Make the pin on which a clutch lever swings between two aluminium ears. From the upper ear's outer face, a 10 mm bore runs 13.15 mm down to a flat seat inside the lower ear; a 6.4 mm hole continues to the lower ear's outer face at 17 mm. The lever's tongue, 6 mm thick with a bore of at least 10.04 mm, is centred 8.5 mm down and pushes sideways with up to 1,600 N. An M6 lock nut, 7 mm high, is tightened to 6 N m underneath, and the lever must still swing freely. The pin goes in from above and is held there with a hand tool. It meets rain and mud. The maker doesn't grind fits; 100,000 pins are needed yearly.

Tightening must load the lower ear alone. The shoulder is therefore 13.65 mm long, 0.5 mm more than the bore's depth, so it seats before the 12.5 mm head can touch the upper ear.

At 6 N m the nut pulls about 5 kN. Over the seat's 4.65 mm radius that holds 23 N m, against a tilting moment of 1,600 N × 4.65 mm = 7.4 N m from the lever. The price is about 140 MPa on the aluminium seat.

The shoulder is 9.9 mm, which leaves clearance without grinding. An M6 end brings the length under the head to 26 mm, so 1.5 mm shows beyond the nut. I cold head the blank in 23MnB4 with its cross recess, roll the thread, harden it to class 8.8 and zinc plate it. The recess lets a PH2 driver hold the screw while the nut turns.

The part in OpenSCAD (millimetres):

```openscad
// Pivot screw.

$fn = 96;

BOSS_X = 8.5;  // from the middle of the gap between the ears to either ear's outer face
FORK_W = 6.3;
PIVOT_D = 10;  // bore of both ears
PIVOT_PLAY = 0.1;  // what comes off the screw's shoulder
LEAD_IN = 0.3;  // on the shoulder's end
SCREW_D = 6;
SCREW_L = 26;
SCREW_HEAD_D = 12.5;
SCREW_HEAD_H = 3;
SCREW_RIM = 1.5;
SCREW_TOP_D = 8.5;
HEAD_GAP = 0.5;  // the shoulder seats first, so the fork isn't pinched
SEAT_X = FORK_W / 2 + 1.5;
SHOULDER_L = HEAD_GAP + BOSS_X + SEAT_X;
// cross recess for a PH2 driver
CROSS_L = 6;
CROSS_W = 1.1;
CROSS_CORE = 1.9;
CROSS_DEEP = 2.5;

ARC_STEPS = 12;  // segments in each rounded corner
eps = 0.01;

// The points of an arc of radius r that rounds corner p between its neighbours a and b.
function rounded(a, p, b, r) =
    let (
        u = (a - p) / norm(a - p),
        v = (b - p) / norm(b - p),
        half = acos(u * v) / 2,
        centre = p + (u + v) / norm(u + v) * r / sin(half),
        start = p + u * r / tan(half) - centre,
        from = atan2(start[1], start[0]),
        sweep = sign(cross(v, u)) * (180 - 2 * half)
    )
    [for (i = [0 : ARC_STEPS])
        let (t = from + sweep * i / ARC_STEPS)
        centre + r * [cos(t), sin(t)]];

// A face through corners [x, y, radius].
module outline(corners) {
    n = len(corners);
    points = [for (c = corners) [c[0], c[1]]];
    polygon([for (i = [0 : n - 1])
        each corners[i][2] > 0
            ? rounded(points[(i + n - 1) % n], points[i], points[(i + 1) % n], corners[i][2])
            : [points[i]]]);
}

// Half the section of the pivot screw: [r, z, radius], the head above z = 0.
function screw_profile(shank_d) =
    let (
        head = SCREW_HEAD_D / 2,
        shoulder = (PIVOT_D - PIVOT_PLAY) / 2,
        shank = shank_d / 2
    )
    [
        [0, -SCREW_L, 0],
        [shank - 0.5, -SCREW_L, 0],
        [shank, 0.8 - SCREW_L, 0],
        [shank, -SHOULDER_L, 0.2],
        [shoulder, -SHOULDER_L, LEAD_IN],
        [shoulder, 0, 0.4],
        [head, 0, 0.4],
        [head, SCREW_RIM, 0.6],
        [SCREW_TOP_D / 2, SCREW_HEAD_H, 0.8],
        [0, SCREW_HEAD_H, 0]
    ];

// The outline of the cross recess.
module cross() {
    for (a = [0, 90])
        rotate(a) square([CROSS_L, CROSS_W], center = true);
    hull()
        for (a = [0, 90])
            rotate(a) square([2 * CROSS_CORE - CROSS_W, CROSS_W], center = true);
}

module screw() {
    rotate_extrude() outline(screw_profile(SCREW_D));
}

module recess() {
    translate([0, 0, SCREW_HEAD_H - CROSS_DEEP])
        linear_extrude(CROSS_DEEP + eps) cross();
}

difference() {
    screw();
    recess();
}
```
